A knob must turn freely in the lid of a centrifuge rotor, yet lift the lid, under 2 N, when it is picked up. Design the piece that ties them together. The knob's neck has a groove 1.4 mm wide with its root at 38.8 mm diameter; the lip below the groove is 40.6 mm across. The lid's bore is 41.4 mm, with a matching groove 1.4 mm wide and 42.2 mm across at the root. The knob is pushed in from above, through a lead-in that opens to 42.8 mm, and never comes out again. At 15,060 rpm the piece must not leave its groove, and steam at 121 °C must not soften it. Quantity is 6,000 a year.

The load is tiny, so one open turn of 1.2 mm spring wire is enough, bent from 301 stainless.

In place it is 42.2 mm across outside and 39.8 mm inside. It thus stands 0.4 mm into the lid's groove and 0.4 mm over the knob's lip. It is bent slightly wider than that, so it springs against the root of the lid's groove. Spinning throws it the same way, deeper into its seat, and leaves the knob free to turn.

The ring covers 347 degrees. To pass the 41.4 mm bore it must close by 0.8 mm in diameter, which takes π x 0.8 = 2.5 mm of its length. The open 13 degrees give about 4.6 mm, so the ends do not meet. The knob's groove is deep enough to swallow the whole wire on the way in.

CAD program (CadQuery, mm):

```python
"""Snap ring."""

import cadquery as cq

SLEEVE_BORE = 41.4
WIRE_D = 1.2
WIRE_SWEEP = 347
WIRE_CATCH = 0.4
WIRE_R = SLEEVE_BORE / 2 + WIRE_CATCH - WIRE_D / 2

wire = (
    cq.Workplane("XZ")
    .moveTo(WIRE_R, 0)
    .circle(WIRE_D / 2)
    .revolve(WIRE_SWEEP, (0, 0, 0), (0, 1, 0))
)

result = wire
```
